The motor end of a worm barrel needs a cover that takes the worm's thrust and lets its shaft be driven. It must stay in place when the motor is taken off, because the worm holds a solar array. Distances run outward from the barrel's end face.

- Thrust: 253 kN from a 42 × 78 mm shim, whose outer face is at -7.
- Barrel: 79 mm bore with an O-ring at its mouth; four M14 threads on a 98 × 33 mm grid, for M14 × 35 screws of class 12.9. Outline 98 mm round, with side lugs to 66 mm radius.
- Worm shaft: 35 mm across, ending at 20.5.
- Shaft seal: 35 × 47 × 7 mm, fitted from the motor's side.
- Motor adapter: 65.92 mm spigot, 5 mm long, bored 32 mm; O-ring 66 × 2 mm; two M10 screws on 112 mm, in line with the lugs.
- Motor torque 100 N m; IP55; 5,000 a year.

The thickness follows from the shaft. It ends 20.5 mm out, and the adapter's spigot needs 5 mm more, so a 27 mm flange leaves 1.5 mm between them.

The holes for shaft, seal and adapter take metal from the middle, just where thrust bends the cap. The estimate is up to 720 MPa against a usual yield of 650 at this thickness, so with the usual heat treatment even forged 42CrMo4 is a tenth too weak and can yield at full thrust. The forging is therefore quenched in oil and tempered to 36 to 40 HRC, for a yield of at least 900 MPa, a quarter above the estimate. Its bores and threads are cut afterwards, so that hardening can't warp them, though the harder steel cuts more slowly. The stress is still only an estimate, and the cap is the piece to test first.

A 7 mm spigot backs the shim around a 37 mm throat. From outside come a seat for the seal, a 66 mm register 5.5 mm deep, and a groove at its mouth for the O-ring. The M14 heads are sunk 18 mm, below the adapter's face. The adapter has its own two M10 threads, so taking off the motor leaves the thrust screws alone.

The part in CadQuery (millimetres):

```python
"""Drive cap."""

import math
import cadquery as cq

CLEAR = {6: 6.6, 8: 9, 10: 11, 14: 15, 16: 18}
EDGE = 1
BARREL_R = 49
LUG_R = 66
LUG_FLAT = 46
LUG_SLOPE = 20
LUG_ROUND = 6
LUG_BLEND = 12
THRUST_D = 78
BARREL_BORE = THRUST_D + 1
CAP_SPIGOT_L = 7
SPIGOT_L = 5
SPIGOT_PLAY = 0.08
SHAFT_SEAL_D = 47
ADAPTER_RING = (66, 2)
DRIVE_CAP_T = 27  # thrust bends it to 720 MPa, so the 42CrMo4 is tempered to 36 to 40 HRC
CAP_DRAFT = 3  # the forged rims are slightly crowned
CAP_SCREW = 14
CAP_SCREW_GRID = (98, 33)
CAP_SINK_D = 22
CAP_GRIP = 9
REGISTER_D, REGISTER_DEPTH, THROAT_D, SEAL_SEAT = ADAPTER_RING[0], SPIGOT_L + 0.5, 37, 12  # in the drive cap
ADAPTER_SCREW = 10
ADAPTER_PCD = 112


def revolved(*points):
    """The solid revolved about z from a half section through (radius, z)."""
    return cq.Workplane("XZ").polyline(points).close().revolve()


def gland(ring, z):
    """Corners of the groove under a face at z that squeezes an O-ring by a fifth."""
    bore, cord = ring
    inner, outer, floor = bore / 2, bore / 2 + 1.4 * cord, z - 0.8 * cord
    return [(inner, z), (inner, floor), (outer, floor), (outer, z)]


def lug_roofs():
    """The rhombus whose sides are the sloping faces of the lugs."""
    wide, high = LUG_FLAT / math.sin(math.radians(LUG_SLOPE)), LUG_FLAT / math.cos(math.radians(LUG_SLOPE))
    return cq.Sketch().polygon([(wide, 0), (0, high), (-wide, 0), (0, -high), (wide, 0)])


def flange():
    """Outline of caps and adapter: the barrel with a lug on each side."""
    return (
        lug_roofs()
        .circle(LUG_R, mode="i")
        .vertices()
        .filter(lambda v: abs(v.X * v.Y) > 1)
        .fillet(LUG_ROUND)
        .reset()
        .circle(BARREL_R)
        .clean()
        .vertices()
        .filter(lambda v: math.hypot(v.X, v.Y) < BARREL_R + 1)
        .fillet(LUG_BLEND)
        .reset()
    )


def spigot(bore, length):
    """Outline of a spigot under z = 0 that centres in this bore."""
    r = (bore - SPIGOT_PLAY) / 2
    return [(r - EDGE / 2, -length), (r, EDGE / 2 - length), (r, 0)]


def cap_flange(thickness):
    """The flange on z = 0, with draft from its middle."""
    middle = (0, 0, thickness / 2)
    return (
        cq.Workplane("XY", origin=middle)
        .placeSketch(flange())
        .extrude(thickness / 2, taper=CAP_DRAFT)
        .mirror("XY", middle, union=True)
    )


DRIVE_CAP_BORE = [*gland(ADAPTER_RING, DRIVE_CAP_T)[:0:-1], (REGISTER_D / 2, DRIVE_CAP_T - REGISTER_DEPTH),
                  ((SHAFT_SEAL_D + EDGE) / 2, DRIVE_CAP_T - REGISTER_DEPTH), (SHAFT_SEAL_D / 2, DRIVE_CAP_T - REGISTER_DEPTH - EDGE),
                  (SHAFT_SEAL_D / 2, SEAL_SEAT), (THROAT_D / 2, SEAL_SEAT), (THROAT_D / 2, -CAP_SPIGOT_L)]

result = (
    cap_flange(DRIVE_CAP_T)
    # the spigot that backs the thrust bearing, and sunk holes
    .union(revolved((0, -CAP_SPIGOT_L), *spigot(BARREL_BORE, CAP_SPIGOT_L), (0, 0)))
    .faces(">Z")
    .workplane(origin=(0, 0, 0))
    .rarray(*CAP_SCREW_GRID, 2, 2)
    .cboreHole(CLEAR[CAP_SCREW], CAP_SINK_D, DRIVE_CAP_T - CAP_GRIP)
    .cut(revolved((0, DRIVE_CAP_T), *DRIVE_CAP_BORE, (0, -CAP_SPIGOT_L)))
    .faces(">Z")
    .workplane(origin=(0, 0, 0))
    .polarArray(ADAPTER_PCD / 2, 0, 360, 2)
    .hole(ADAPTER_SCREW)
)
```
